Where a short hose leaves the meter of an oil gun there is a bare spanner hexagon and a crimped steel ferrule. Both scratch paintwork and catch on hands. Cover them.

All distances are from the meter's end face, along the hose:
- Hexagon, 27 mm across flats: 0.5 to 8 mm.
- Neck, 17 mm in diameter: 8 to 16 mm.
- Ferrule, 21 mm: 16 to 44 mm.
- Hose, 18 mm: from 44 mm on. The next ferrule starts at 164 mm.
- The cover also hides the 30 mm opening in the end face round the hexagon.
- It stays put in use, yet can be pulled back along the hose to reach the hexagon.
- Sun, ozone, oil splashes, oily fingers.

The yearly number is 1,000.

A soft sleeve that grips the ferrule needs no fastener. It is CR, compression moulded, 52 mm long and starts 0.5 mm from the meter. The free hose is 120 mm long, so the sleeve can be pushed right back for a spanner.

Outside it falls in a curve from 46 mm, which hides the opening, to 27 mm on the hose, with no edge to catch. Eight shallow grooves along the narrow part give oily fingers a hold.

Inside, the mouth is 34 mm wide and narrows to 31.2 mm, enough for the hexagon's 31.2 mm corners where they stand. It then tapers to 20 mm, and on to 19.4 mm at the ferrule's far end. On the 21 mm ferrule that is up to 0.8 mm of stretch on the radius, and this holds it. Past the ferrule the bore closes to 18.4 mm, just clear of the hose.

The part in CadQuery (millimetres):

```python
"""Outlet boot."""

import cadquery as cq


def turned(*points):
    """A half section of (radius, z) points, revolved about Z."""
    return cq.Workplane("XZ").polyline(points).close().revolve(360, (0, 0), (0, 1))


def outlet_boot_skin():
    skin = (
        cq.Workplane("XZ")
        .moveTo(23, 0)
        .spline([(18.5, 10), (15.5, 26), (13.5, 52)], includeCurrent=True)
        .lineTo(0, 52)
        .lineTo(0, 0)
        .close()
        .revolve(360, (0, 0), (0, 1))
    )
    flute = cq.Workplane("XY").cylinder(40, 1.6).rotate((0, 0, 0), (0, 1, 0), -5.5).val()
    flutes = (
        cq.Workplane("XY", origin=(0, 0, 38))
        .polarArray(15.2, 0, 360, 8)
        .eachpoint(lambda loc: flute.moved(loc), useLocalCoordinates=True)
    )
    return skin.cut(flutes)


result = outlet_boot_skin().cut(
    turned((0, 0), (17, 0), (15.6, 8), (10, 17), (9.7, 45), (9.3, 47), (9.2, 52), (0, 52))
)
```
